Cover the electronics of a small robot that tumbles in every direction. The cover stands on a tray; take the tray's top as z 0, x along its length, origin in the middle. The box below is 114 × 88 mm outside. Lips on the tray fit inside your walls, their outer faces at x ±54 and y ±41.

A board lies with its top at z 5.6, and a computer above it reaches z 21.3. Plugs lying on the board come out through the walls. On the y -44 side: 15.6 × 8.2 mm at x -22, and 13.6 × 5.6 at x 22. On the x -57 end: 14.9 × 6.1 at y -20, and 7.4 × 6.1 at y 18. First figures are widths.

A 20 mm strap runs lengthwise over the top and holds the stack, up to 30 N in a knock. Keep it within 45 mm high, clear of the moving weights. It is lifted off by hand, and the computer's 2 W must get out. Build five a year.

The cover is a plain box in sintered PA12, 114 × 88 mm and 27 mm high. Its ceiling is at 24.2 mm, which leaves 2.9 mm over the computer. The 2.8 mm walls stand 0.2 mm outside the tray's lips, so they place it and it needs no screws of its own.

All four plug openings are notches from the lower edge. The lid therefore lifts straight off with the plugs still in. Each is 1 mm wider than its plug and ends 0.5 mm above it. Five slots, 12 × 3 mm, sit higher in the y -44 side and let warm air out.

Walls and roof are sunk by 1.2 mm in panels between full-thickness borders, which saves weight. Under the strap the roof keeps its full 2.8 mm, so the pull lands on the thick part. The lid is lifted by its long sides, 88 mm apart, where the fingertips catch under the panels' upper borders, which stand out by 1.2 mm. The raised rim beside the strap is no grip: it is only 1.2 mm high, and its sides are upright.

The part in CadQuery (millimetres):

```python
"""Capsule lid. z = 0 lies on the tray."""

import cadquery as cq

CAPSULE_L, CAPSULE_W, CAPSULE_H, CAPSULE_CORNER = 114, 88, 76, 4
CAPSULE_WALL, PANEL_SINK, PANEL_FRAME = 2.8, 1.2, 4
TRAY_Z = 46
TRAY_T = 3
STRAP_W = 20
AIR_SLOT = (12, 3)
LID_SLOT_Z = 19
BOARD_T = 1.6
BOARD_LIFT = 4
LID_Z = TRAY_Z + TRAY_T
BOARD_Z = LID_Z + BOARD_LIFT
BOARD_TOP = BOARD_Z + BOARD_T
XT60 = (15.6, 8.2)
XT30 = (13.6, 5.6)
BATTERY_SOCKET_X = -22
MOTOR_SOCKET_X = 22
XH5 = (14.9, 6.1)
XH2 = (7.4, 6.1)
BALANCE_SOCKET_Y = -20
THERMISTOR_SOCKET_Y = 18


def panels(z0, z1):
    """The sunk fields between a tier's corner ribs, on all four sides."""
    tall, z = z1 - z0, (z0 + z1) / 2
    long_sides = [cq.Workplane(origin=(0, y, z)).box(CAPSULE_L - 4 * PANEL_FRAME, 2 * PANEL_SINK, tall) for y in (CAPSULE_W / 2, -CAPSULE_W / 2)]
    return long_sides + [cq.Workplane(origin=(x, 0, z)).box(2 * PANEL_SINK, CAPSULE_W - 4 * PANEL_FRAME, tall) for x in (CAPSULE_L / 2, -CAPSULE_L / 2)]


def wall_notches(z, across_side, across_end):
    """Ways through the capsule's -y side and -x end, each given as place, width and height, centred at z."""
    side = [cq.Workplane(origin=(x, -CAPSULE_W / 2, z)).box(w, 2 * CAPSULE_WALL, h) for x, w, h in across_side]
    return side + [cq.Workplane(origin=(-CAPSULE_L / 2, y, z)).box(2 * CAPSULE_WALL, w, h) for y, w, h in across_end]


def clear(*plugs):
    return [(at, body[0] + 1, 2 * (BOARD_TOP - LID_Z + body[1] + 0.5)) for at, body in plugs]


tall = CAPSULE_H - LID_Z
lid = (
    cq.Workplane("XY")
    .rect(CAPSULE_L, CAPSULE_W)
    .extrude(tall)
    .edges("|Z")
    .fillet(CAPSULE_CORNER)
    .faces(">Z")
    .edges()
    .chamfer(1)
)
cavity = (
    cq.Workplane("XY")
    .rect(CAPSULE_L - 2 * CAPSULE_WALL, CAPSULE_W - 2 * CAPSULE_WALL)
    .extrude(tall - CAPSULE_WALL)
    .edges("|Z")
    .fillet(2)
)
lid = lid.cut(cavity)
for panel in panels(PANEL_FRAME, tall - PANEL_FRAME):
    lid = lid.cut(panel)

# the roof is sunk on both sides of the strap, and on the +y side a low rim is left standing
roof = (
    cq.Sketch()
    .rect(CAPSULE_L - 3 * PANEL_FRAME, CAPSULE_W - 3 * PANEL_FRAME)
    .rect(CAPSULE_L, STRAP_W, mode="s")
    .push([(0, STRAP_W / 2 + 18 / 2)])
    .trapezoid(30, 18, 70, mode="s")
    .reset()
    .push([(0, STRAP_W / 2 + 14 / 2)])
    .trapezoid(22, 14, 70)
    .reset()
)
lid = lid.cut(cq.Workplane("XY", origin=(0, 0, tall)).placeSketch(roof).extrude(-PANEL_SINK))

# notches for the four plugs, and air slots above them
plug_notches = wall_notches(
    0,
    clear((BATTERY_SOCKET_X, XT60), (MOTOR_SOCKET_X, XT30)),
    clear((BALANCE_SOCKET_Y, XH5), (THERMISTOR_SOCKET_Y, XH2)),
)
air_slots = wall_notches(LID_SLOT_Z, [(1.5 * AIR_SLOT[0] * k, *AIR_SLOT) for k in range(-2, 3)], [])
for notch in plug_notches + air_slots:
    lid = lid.cut(notch)

result = lid
```
